This part closes one end of a condenser's water jacket and clamps it to the still. Measure everything from the clamp face.

- **Clamp joint:** ISO 2852, size 38: 50.5 mm across, rim 2.85 mm, back cone 20°. Gasket groove 1.6 mm deep on a 43.5 mm circle, 1.2 mm bottom radius, walls at 23°. Gasket opening 35.6 mm; clamp throat 44 mm.
- **Jacket:** 304 tube, 38 mm outside, 1.2 mm wall, its end 7 mm behind the face.
- **Tubes:** six 304 tubes, 10 × 1 mm, one central and five equally spaced on a 24.5 mm circle. They end flush with the face and are fused there.
- **Room:** a hose socket starts 26 mm behind the face.

Hot tubes push it off the jacket with 7.2 kN in a normal run; water adds 6.9 bar. Spirit vapour reaches the face at up to 100 °C. Quantity: 4,000 a year.

One turned piece combines clamp flange, tube sheet and neck, which saves a weld on each of 4,000 ends. It is 304, to match the tubes and jacket, and comes from 55 mm bar.

The neck is 41.5 mm outside, 1.25 mm clear of the clamp's throat on each side. It runs to 10 mm behind the face, so its 38.3 mm seat holds 3 mm of the jacket against a shoulder. The 1.6 mm wall round the seat is close to the jacket's 1.2 mm, which helps the fillet weld.

The tube sheet is 3 mm thick, three times the tube wall. A thicker one would bend less and raise the thrust. Holes are 10.1 mm, with a 0.7 mm countersink behind to lead the tubes in. Between the centre and ring holes the web is 2.15 mm, narrowing to 0.75 mm at the countersunk edge; this is the most stressed place.

The groove is milled on the same machine as the holes, and the face is ground after welding.

The part in CadQuery (millimetres):

```python
"""End flange. Clamp face on z = 0, neck toward +z."""

from math import cos, radians, sin, tan
import cadquery as cq

SHELL_D = 38
SHELL_PLAY = 0.3  # in the flange's neck
FLANGE_D = 50.5
FLANGE_L = 10
RIM_T = 2.85
RIM_BREAK = 0.2
CONE_ANGLE = 20
NECK_D = 41.5  # takes the shell's end; the fillet weld round its outside is not drawn
NECK_BLEND = 1.2
GROOVE_D = 43.5
GROOVE_DEPTH = 1.6
GROOVE_R = 1.2
GROOVE_ANGLE = 23
SHEET_T = 3
RECESS_D = 37  # behind the tube sheet
RECESS_R = 0.4
SEAT_DEPTH = 3  # the shell goes so far into the neck, up to a shoulder
SEAT_R = 0.2
HOLE_LEAD = 0.7  # countersink behind each hole, which leads the tube in
TUBE_D = 10
TUBE_PLAY = 0.1  # in the tube sheet
TUBE_CIRCLE = 24.5
RING_TUBES = 5
SEAT_Z = FLANGE_L - SEAT_DEPTH
SEAT_D = SHELL_D + SHELL_PLAY
CONE_TOP = RIM_T + (FLANGE_D - NECK_D) / 2 * tan(radians(CONE_ANGLE))
GROOVE_APEX = GROOVE_DEPTH - GROOVE_R + GROOVE_R / sin(radians(GROOVE_ANGLE))
TUBE_HOLE = TUBE_D + TUBE_PLAY
TUBE_ANGLES = [radians(180 + i * 360 / RING_TUBES) for i in range(RING_TUBES)]
TUBE_PLACES = [(0, 0), *((TUBE_CIRCLE / 2 * cos(a), TUBE_CIRCLE / 2 * sin(a)) for a in TUBE_ANGLES)]

rim, neck, seat, recess = FLANGE_D / 2, NECK_D / 2, SEAT_D / 2, RECESS_D / 2


def corner(x, y):
    return cq.selectors.NearestToPointSelector((x, y, 0))


cup = (
    cq.Sketch()
    .polygon([(0, 0), (rim, 0), (rim, RIM_T), (neck, CONE_TOP), (neck, FLANGE_L), (seat, FLANGE_L),
              (seat, SEAT_Z), (recess, SEAT_Z), (recess, SHEET_T), (0, SHEET_T), (0, 0)])
    .vertices(corner(neck, CONE_TOP)).fillet(NECK_BLEND).reset()
    .vertices(corner(seat, SEAT_Z)).fillet(SEAT_R).reset()
    .vertices(corner(recess, SHEET_T)).fillet(RECESS_R).reset()
    .vertices(corner(rim, RIM_T)).fillet(RIM_BREAK).reset()
    .vertices(corner(rim, 0)).chamfer(RIM_BREAK).reset()
)
flange = cq.Workplane("XZ").placeSketch(cup).revolve(360, (0, 0, 0), (0, 1, 0))

# Groove for the gasket's bead
half = GROOVE_APEX * tan(radians(GROOVE_ANGLE))
middle = GROOVE_D / 2
groove = (
    cq.Sketch()
    .polygon([(middle - half, 0), (middle + half, 0), (middle, GROOVE_APEX), (middle - half, 0)])
    .vertices(corner(middle, GROOVE_APEX)).fillet(GROOVE_R).reset()
)
flange = flange.cut(cq.Workplane("XZ").placeSketch(groove).revolve(360, (0, 0, 0), (0, 1, 0)))

flange = (
    flange.copyWorkplane(cq.Workplane("XY", origin=(0, 0, SHEET_T)))
    .pushPoints(TUBE_PLACES)
    .cskHole(TUBE_HOLE, TUBE_HOLE + 2 * HOLE_LEAD, 90)
)

result = flange
```
